Design the left half of the fork that carries a toy flower's tilting head on its stem. Datum: the middle of the pivot axis.

- Right half: meets at the mid-plane, with two 2.2 mm holes, 3.1 deep, 6.8 and (1.2 back) 12.2 mm above the stem's top.
- Stem: top 8.5 mm back and 49.6 down, leaning 5° forward. Socket 4.2 mm, recess 6.2 × 1.2, catch ledges 6.5 down, bottom 8.7.
- Head: 11.6 mm boss, 13 mm out. Its tail sweeps 23 mm round the pivot, 13.8 to the side. An 8 × 1.5 O-ring is squeezed to 1.2 on the boss.
- Pin: 3.85 mm with a 6.6 × 3 bar; its head seats 17.5 out.
- Tilt stop: a 3 mm lug, radius 5.7 to 7.9, 45° back and down.
- Panel clip: grips a rail 4.2 wide and 12.8 long over a 3.2 web, its top 5.85 below a post point 15.5 left, 14.3 back, 7.5 up, leaning 16° back, turned 38° to the left. From that point the rail runs 3.2 ahead and 9.6 back; the clip's barbs hook under it 9.55 down, its jaws reach 10.9 down, and its 2 mm pip sinks 1.2 into the rail's top.
- Two 1.2 mm leads pass the heel.

Holding torque 0.03 N m. 50,000 yearly.

The head's tail has to swing inside the fork, so the half is a shell about the pivot: 28 mm radius outside and 25.2 inside, which clears the 23 mm sweep. I mould it in ABS, drawn along the pivot. Both halves then open on the mid-plane, and the keyhole, the stop lug and an 8 mm eye in the cheek form without slides.

Below the shell is half of a hollow neck, 10.2 mm across with a 1.5 mm wall. It ends in one barbed prong. The stem's socket closes round both prongs and so holds the halves together at the foot, the pivot pins hold them at the cheeks, and the two dowels only locate.

A boss inside the cheek stops 1.2 mm from the head, which sets the O-ring's squeeze, and a spigot centres the ring. Along its upper edge the arm is flattened to the panel clip's rail, with a groove on each side for its barbs and a notch across it against sliding. The heel's slot, half in each piece, lets the leads through.

The part in build123d (millimetres):

```python
"""Left yoke. Its arm is flattened to a rail, with a groove on each side for the barbs of the panel's clip, and a notch for its pip.
The origin is the middle of the pivot axis; X points forward, Y up, and this half lies toward -Z."""

import functools
import math
from build123d import *

TIGHT, SNUG, SLIP, PLAY = 0.08, 0.04, 0.15, 0.2
DRAFT, LEAST_DRAFT, LAND = 1, 0.7, 2.8
BARB = 0.35
LARGE_O = 8
LARGE_GAP = 1.2
STEM_TOP = 215.5
LEAN = 5
SOCKET_D = 4.2
SOCKET_HIGH = 8.7
LEDGE_HIGH = 6.5
COLLAR_D = 6
COLLAR_H = 1.2
STEM_SLIT = 1.3
STEM_CATCH = 0.25
PIVOT_Y = 8.5
PIVOT_Z = 265.1
BOWL_OUT = [(28, 0), (27.3, 4.2), (25, 9), (20.5, 13.3), (13.5, 16.4), (6.5, 17.5)]
BOWL_IN = [(25.2, 0), (24.6, 3.7), (22.6, 7.7), (18.7, 11.3), (12.6, 14.1), (6.5, 15.1)]
YOKE_SIDE = [(6.4, 0), (4.6, 4.6), (0, 6.4), (-6, 5.5), (-13, 2.8), (-20, 0), (-25, -3.5), (-30, -8.5), (-33, -17), (-24, -30), (-8, -35), (0, -31), (0.6, -21), (2.4, -12), (5.2, -5)]
YOKE_EYE, YOKE_EYE_D, YOKE_BOSS_R = (-16, -7.6), 8, 5.6
HEEL_NOTCH = [(-19, 3), (-31, 0), (-31, -11.2), (-19, -7)]
HEEL_SLOT = [(-21, -10), (-27, -12.8), (-23, -20.8), (-18, -16)]
HEEL_SLOT_W, NECK_R, NECK_WALL, NECK_FLOOR, NECK_L, NECK_NOTCH_W = 4.4, 5.1, 1.5, 3.5, 25, 5.2
NECK_SCOOP = [(-5.2, 5.5), (-3.2, 15), (-3.2, 19.5), (-7, 19.5), (-7, 5.5)]
NECK_NOTCH = [(-3.6, 15.6), (-0.8, 16.4), (-0.8, 19), (-3.6, 19)]
NECK_PEGS, DOWEL_D, DOWEL_L = [(0, 6.8), (-1.2, 12.2)], 2.2, 3
PIN_D = 4
BAR_L = 6.6
BAR_W = 3
BAR_TRAVEL = 0.4
STOP_IN, STOP_OUT, STOP_W, LUG_AT = 5.7, 7.9, 3, 225  # tilt stop
BUD_PAD_OUT = 13
POST_AT = (-15.5, -14.3, 7.5)
POST_LEAN = 16
POST_TURN = 38
RAIL_W = 4.2
RAIL_TOP = -5.85
RAIL_ENDS = (3.2, -9.6)
RAIL_FOOT = -9.55
JAW_DOWN = -10.9
RAIL_EDGE = 0.6
RAIL_WEB = 3.2
PIP_D = 2
PIP_H = 1.2


def sin(degrees):
    return math.sin(math.radians(degrees))


def cos(degrees):
    return math.cos(math.radians(degrees))


def tan(degrees):
    return math.tan(math.radians(degrees))


def rect(x0, x1, y0, y1, corner=0):
    return [(x0, y0, corner), (x1, y0, corner), (x1, y1, corner), (x0, y1, corner)]


def outline(points, inset=0.0, smooth=False):
    """A sketch through (x, y) or (x, y, corner radius), drawn in by inset."""
    ring = [Vector(p[0], p[1]) for p in points]
    hand = math.copysign(1, sum(a.cross(b).Z for a, b in zip(ring, ring[1:] + ring[:1])))
    moved = []
    for a, b, c in zip(ring[-1:] + ring, ring, ring[1:] + ring[:1]):
        u, v = (Vector(0, 0, hand).cross(w).normalized() for w in (b - a, c - b))
        moved.append(b + (u + v) * (inset / (1 + u.dot(v))))
    if smooth:
        return Face(Wire([Edge.make_spline(moved, periodic=True)]))
    corners = []
    for a, b, c, p in zip(moved[-1:] + moved, moved, moved[1:] + moved[:1], points):
        u, v, r = (a - b).normalized(), (c - b).normalized(), p[2] if len(p) > 2 else 0
        half = u.get_angle(v) / 2
        corners.append((b + u * (r / tan(half)), b + (u + v).normalized() * (r / sin(half) - r), b + v * (r / tan(half))) if r else (b,))
    edges = []
    for here, after in zip(corners, corners[1:] + corners[:1]):
        edges += [Edge.make_three_point_arc(*here)] if len(here) > 1 else []
        edges.append(Edge.make_line(here[-1], after[0]))
    return Face(Wire(edges))


def pad(points, z0, z1, on=Plane.XY, draft=0, smooth=False, mode=Mode.ADD):
    """Extrudes an outline from z0 to z1; with draft it narrows toward z1."""
    start = on.offset(z0) * outline(points, 0, smooth)
    if draft:
        loft([start, on.offset(z1) * outline(points, abs(z1 - z0) * tan(draft), smooth)], ruled=True, mode=mode)
    else:
        extrude(start, z1 - z0, dir=on.z_dir, mode=mode)


def lathe(profile, on=Plane.XY):
    """A solid of revolution about the plane's normal, from (radius, height) points; a list among them is a smooth curve."""
    runs = [[(r, 0, z) for r, z in (p if isinstance(p, list) else [p])] for p in profile]
    edges = []
    for run, after in zip(runs, runs[1:] + runs[:1]):
        edges += [Edge.make_spline(run)] if len(run) > 1 else []
        edges.append(Edge.make_line(run[-1], after[0]))
    return on * Solid.revolve(Face(Wire(edges)), 360, Axis.Z)


def turn(profile, on=Plane.XY, mode=Mode.ADD):
    add(lathe(profile, on), mode=mode)


def peg(d, z0, z1, on=Plane.XY, lead=0.0, draft=0, mode=Mode.ADD):
    """A round pin or hole from z0 to z1, with draft and a lead-in toward z1."""
    r, way = d / 2 - abs(z1 - z0) * tan(draft), math.copysign(lead, z1 - z0)
    turn([(0, z0), (d / 2, z0), *([(r, z1 - way)] if lead else []), (r - lead, z1), (0, z1)], on, mode)


def at(x, y, on=Plane.XY):
    return Plane(on.from_local_coords((x, y, 0)), on.x_dir, on.z_dir)


def barb(r, ledge, tip, on=Plane.XY, catch=BARB, ramp=0.0):
    """The end of a round pin's prong, moved out along X by catch, so that it bends no further than that; one with a ramp can be pulled out again."""
    way = math.copysign(1, tip - ledge)
    rows = [*([(0, ledge)] if ramp else []), (catch, ledge + way * ramp), (catch, ledge + way * (ramp + 0.2)), (-0.15, tip)]
    with BuildPart() as head:
        add(Solid.make_loft([Wire.make_circle(r, at(x, 0, on.offset(z))) for x, z in rows], ruled=True))
        pad(rect(0.3, 2 * r, -0.55 * r, 0.55 * r), ledge, tip, on, mode=Mode.INTERSECT)
    add(head.part)


def slot(x0, x1, root, end, reach, on=Plane.XY):
    """Frees a prong from root on; its corners are round, where the prong bends most."""
    side, r = Plane(on.origin, on.x_dir, -on.y_dir), 0.3 * (x1 - x0)
    pad([(x0, root, r), (x1, root, r), (x1, end), (x0, end)], -reach, reach, side, mode=Mode.SUBTRACT)


def barbs(r, root, ledge, tip, slit, on=Plane.XY, catch=BARB, ramp=0.0):
    """Splits a round pin from root on, and ends each prong in a barb."""
    for side in (1, -1):
        barb(r, ledge, tip, Plane(on.origin, on.x_dir * side, on.z_dir), catch, ramp)
    slot(-slit / 2, slit / 2, root, 2 * tip - ledge, r + 0.1, on)


def keyhole(d, length, width, z0, z1, on=Plane.XY):
    """The hole for a pin with a cross bar along X; it opens toward z1."""
    with BuildPart(mode=Mode.PRIVATE) as hole:
        peg(d, z0, z1, on)
        pad(rect(-length / 2 - SLIP, length / 2 + SLIP, -(width + PLAY) / 2, (width + PLAY) / 2, 0.3 * width), z0, z1, on, -LEAST_DRAFT)
    return hole.part


STEM = Pos(0, 0, STEM_TOP) * Rot(-LEAN, 0, 0) * Pos(0, 0, -STEM_TOP)
YOKE = Plane((0, PIVOT_Y, PIVOT_Z), x_dir=(0, 1, 0), z_dir=(1, 0, 0)).location
POST = Pos(YOKE.position + Vector(POST_AT)) * Rot(POST_LEAN, 0, 0) * Rot(0, 0, POST_TURN)
NECK_IN_YOKE = Plane(YOKE.inverse() * STEM * Pos(0, 0, STEM_TOP))
POST_IN_YOKE = Plane(YOKE.inverse() * POST)


def stem_plug(on=Plane.XY):
    """A collar and two prongs, which snap into the top of a length of stem."""
    r = (SOCKET_D + TIGHT) / 2
    turn([(0, -LEDGE_HIGH), (r, -LEDGE_HIGH), (r, -COLLAR_H), (COLLAR_D / 2, -COLLAR_H), (COLLAR_D / 2, 0), (r, 0), (r, 0.4), (0, 0.4)], on)
    barbs(r, 0.05 - COLLAR_H, -LEDGE_HIGH, 0.3 - SOCKET_HIGH, STEM_SLIT, on, STEM_CATCH, ramp=STEM_CATCH)


def bowl(profile, grow=0.0):
    curve = [(r + grow * r / profile[0][0], z + grow * z / profile[-1][1]) for r, z in profile]
    return lathe([(0, -1), [(curve[0][0] + 0.05, -1), *curve], (0, curve[-1][1])])


def on_neck(across, height):
    return tuple(NECK_IN_YOKE.from_local_coords((0, across, height)))[:2]


def neck_room():
    r = NECK_R - NECK_WALL
    with BuildPart() as room:
        turn([(0, NECK_FLOOR), (0.6, NECK_FLOOR), (r, NECK_FLOOR + 0.2), (r, 20), (0.6, 20.2), (0, 20.2)], NECK_IN_YOKE)
        pad([on_neck(y + NECK_WALL, z + (z > 15)) for y, z in NECK_SCOOP], -1, 6, draft=-DRAFT, mode=Mode.SUBTRACT)
    return room.part


def neck_dowels():
    return [at(*on_neck(*place)) for place in NECK_PEGS]


@functools.cache
def yoke_half():
    """Half a bowl about the pivot, in which the head's tail swings, on half a hollow neck with one prong of its plug."""
    cheek, seat, spigot = BOWL_IN[-1][1] + 0.3, BUD_PAD_OUT + LARGE_GAP, LARGE_O / 2 - 0.05
    with BuildPart() as half:
        add(bowl(BOWL_OUT))
        pad(YOKE_SIDE, -2, 20, draft=DRAFT, smooth=True, mode=Mode.INTERSECT)
        turn([(0, -0.05), (NECK_R - 0.2, 0.04), (NECK_R, 0.25), (NECK_R, NECK_L), (0, NECK_L)], NECK_IN_YOKE)
        stem_plug(NECK_IN_YOKE)
        split(bisect_by=Plane.XY)
        add(bowl(BOWL_IN), mode=Mode.SUBTRACT)
        add(neck_room(), mode=Mode.SUBTRACT)
        turn([(0, BUD_PAD_OUT + BAR_TRAVEL), (spigot, BUD_PAD_OUT + BAR_TRAVEL), (spigot, seat), (YOKE_BOSS_R, seat), (YOKE_BOSS_R, cheek), (0, cheek)])
        for r, z in ((STOP_IN, BUD_PAD_OUT + BAR_TRAVEL), (spigot, seat)):
            pad(rect(r, STOP_OUT, -STOP_W / 2, STOP_W / 2), cheek, z, Plane.XY.rotated((0, 0, LUG_AT)))
        add(keyhole(PIN_D, BAR_L, BAR_W, BUD_PAD_OUT, 20), mode=Mode.SUBTRACT)
        peg(PIN_D + 0.3, BUD_PAD_OUT + LAND, 20, draft=-DRAFT, mode=Mode.SUBTRACT)
        peg(YOKE_EYE_D, 8, 20, at(*YOKE_EYE), draft=-DRAFT, mode=Mode.SUBTRACT)
        chamfer(half.edges(Select.LAST).filter_by(GeomType.BSPLINE).sort_by(Axis.Z)[-1], 0.6)
        for opening in (HEEL_NOTCH, HEEL_SLOT):
            pad(opening, 0, HEEL_SLOT_W / 2, mode=Mode.SUBTRACT)
        pad([on_neck(*corner) for corner in NECK_SCOOP], 0, 6, draft=-DRAFT, mode=Mode.SUBTRACT)
        pad([on_neck(*corner) for corner in NECK_NOTCH], 0, NECK_NOTCH_W / 2, mode=Mode.SUBTRACT)
        for place in neck_dowels():
            peg(DOWEL_D + 1.8, 0, NECK_R - 1.35, place, draft=-DRAFT)
    return half.part


def beside_rail(top, bottom, past, ends=RAIL_ENDS):
    """Seen from the side, the stretch of the yoke's arm between two heights under the post."""
    corners = ((ends[0] + past, top), (ends[1] - past, top), (ends[1] - past, bottom), (ends[0] + past, bottom))
    return [tuple(POST_IN_YOKE.from_local_coords((0, y, z)))[:2] for y, z in corners]


def pip_notch():
    """Across the yoke's rail, for the pip of the panel's clip."""
    with BuildPart(mode=Mode.PRIVATE) as notch:
        pad(beside_rail(RAIL_TOP + 1, RAIL_TOP - PIP_H - PLAY, PIP_D / 2 / cos(POST_TURN), (0, 0)), -11, -24, draft=-LEAST_DRAFT)
    return notch.part


def rail_head(on, reach):
    """The rail that the panel's clip grips, seen from the post; its flanks spread from there as the clip's draft does, so that the jaws press all along."""
    half = RAIL_W / 2
    edge = [(half - RAIL_EDGE - 0.5, RAIL_TOP + 0.5), (half, RAIL_TOP - RAIL_EDGE), (half, JAW_DOWN - 2)]
    with BuildPart(mode=Mode.PRIVATE) as head:
        for end in (reach, -reach):
            pad([*edge, *((-x, z) for x, z in edge[::-1])], 0, end, Plane(on.origin, on.x_dir, -on.y_dir), -LEAST_DRAFT)
    return head.part


def rail_room(side):
    """The room for a jaw of the clip and its barb, on the inner (1) or outer (-1) side of the yoke's rail; it opens that way."""
    start, end = (POST_AT[0] + way * side * 11 for way in (-1, 1))
    with BuildPart(mode=Mode.PRIVATE) as room:
        pad(beside_rail(RAIL_TOP + 1, JAW_DOWN - 0.2, 2.7), start, end, draft=-LEAST_DRAFT)
        pad(rect(-side * 30, side * RAIL_WEB / 2, -30, 30), -30, 30, POST_IN_YOKE, mode=Mode.SUBTRACT)
        with BuildPart(mode=Mode.SUBTRACT):
            add(rail_head(POST_IN_YOKE, 24))
            split(bisect_by=POST_IN_YOKE.offset(RAIL_FOOT))
    return room.part


with BuildPart() as yoke:
    add(yoke_half().mirror(Plane.XY))
    pad(beside_rail(RAIL_TOP + 0.4, JAW_DOWN - 0.1, 0), -5, -24, draft=LEAST_DRAFT)
    pad(beside_rail(RAIL_TOP + 6, RAIL_TOP + 0.1, 2.7), -5, -24, draft=-LEAST_DRAFT, mode=Mode.SUBTRACT)
    add([rail_room(1), rail_room(-1), pip_notch()], mode=Mode.SUBTRACT)
    for place in neck_dowels():
        peg(DOWEL_D + SNUG, -1, DOWEL_L, place, lead=0.3)

result = yoke.part
```
